Something has to push a winch pawl back down after every tooth, with roughly 1 N. The pawl's pivot is the datum, x right, y up, heights from the inner face of the pivot pin's head.

The pin offers a free 6.5 mm diameter from 0 to 4.5 mm height. The pawl comes next, from 4.7 to 7.7 mm, and lies to the right; its back is a level edge at y = 4.5, usable from x = 0 to about 17. The teeth lift it by 6 degrees. A fixed post, 7.8 mm across, stands at (0, -28) and can take the reaction.

It sits in grease in a damp room, moves 14 times a crank turn, and must go on without tools. 20,000 a year.

With a free length of pin beside the pawl and a post below, a torsion spring needs no extra fixing: coil on the pin, one leg on the post, one on the pawl. Stainless spring wire needs no plating in the damp.

The wire is 0.7 mm. The coil has a mean diameter of 8 mm, so it is 7.3 mm inside and loose on the 6.5 mm pin. Nearly four turns at 0.8 mm pitch stand 3.8 mm high, inside the 4.5 mm available.

One leg runs down at a slant for 30 mm and leans on the post's side. The other climbs to the pawl's back at x = 14, then bends through a right angle and reaches about 2 mm across the edge, so it cannot slide off sideways.

This is the fitted shape. Wound with 45 degrees of preload, it gives about 16 N·mm, or 1.1 N on the pawl. The wire sees some 460 MPa, and the 6 degrees of lift add little.

The model, in CadQuery:

```python
"""Pawl spring.

The origin is on the pawl's pivot, 0.5 mm above the inner face of the pin's head.
PAWL_AT and PILLARS are measured from the crank's axis; only their difference counts here.
"""

from math import asin, cos, degrees, radians, sin
import cadquery as cq

PLAY = 0.2  # running fits, off the shaft
PILLARS = [(-23, -11), (23, -11), (-23, 59)]
DRUM_BORE = 8
PAWL_AT = (-23, 17)
PAWL_R = 4.5
PAWL_WIRE, PAWL_COIL_R, PAWL_PITCH, PAWL_TURNS = 0.7, 4, 0.8, 4
PAWL_LEG = 35
PAWL_HOOK = 3
PILLAR_D = DRUM_BORE - PLAY


def polar(radius, angle, z=0):
    return cq.Vector(radius * cos(radians(angle)), radius * sin(radians(angle)), z)


def coil(radius, pitch, start, end):
    """A spring's turns between two angles, as short lengths of helix."""
    count = round(abs(end - start) / 90)
    step = (end - start) / count
    rise = pitch * abs(step) / 360
    length = cq.Wire.makeHelix(pitch, rise, radius, lefthand=step < 0).Edges()[0]
    return [
        length.moved(cq.Location((0, 0, i * rise), (0, 0, 1), start + i * step))
        for i in range(count)
    ]


def pawl_spring_path():
    """The leg that leans on a pillar, the coil, and the leg that hooks over the pawl's back."""
    span, bend, up = PAWL_AT[1] - PILLARS[0][1], 2 * PAWL_WIRE, cq.Vector(0, 0, 1)
    start = -degrees(asin((PAWL_COIL_R + (PILLAR_D + PAWL_WIRE) / 2) / span))
    turns = coil(PAWL_COIL_R, PAWL_PITCH, start, 360 * PAWL_TURNS + PAWL_LEG - 90)
    into, away = polar(1, start + 90), polar(1, PAWL_LEG)
    first, last = turns[0].positionAt(0), turns[-1].positionAt(1)
    corner = last + away * ((PAWL_R + PAWL_WIRE / 2 - last.y) / away.y)
    hook_start, hook_end = corner - away * bend, corner + up * bend
    return [
        cq.Edge.makeSpline(
            [first - into * (span + 2), first], tangents=[into, turns[0].tangentAt(0)]
        ),
        *turns,
        cq.Edge.makeSpline([last, hook_start], tangents=[turns[-1].tangentAt(1), away]),
        cq.Edge.makeTangentArc(hook_start, away, hook_end),
        cq.Edge.makeLine(hook_end, corner + up * PAWL_HOOK),
    ]


edges = pawl_spring_path()
path = cq.Wire.assembleEdges(edges)
d = PAWL_WIRE

result = (
    cq.Workplane(cq.Plane(origin=edges[0].positionAt(0), normal=edges[0].tangentAt(0)))
    .circle(d / 2)
    .sweep(path, transition="transformed", clean=False)
)
```
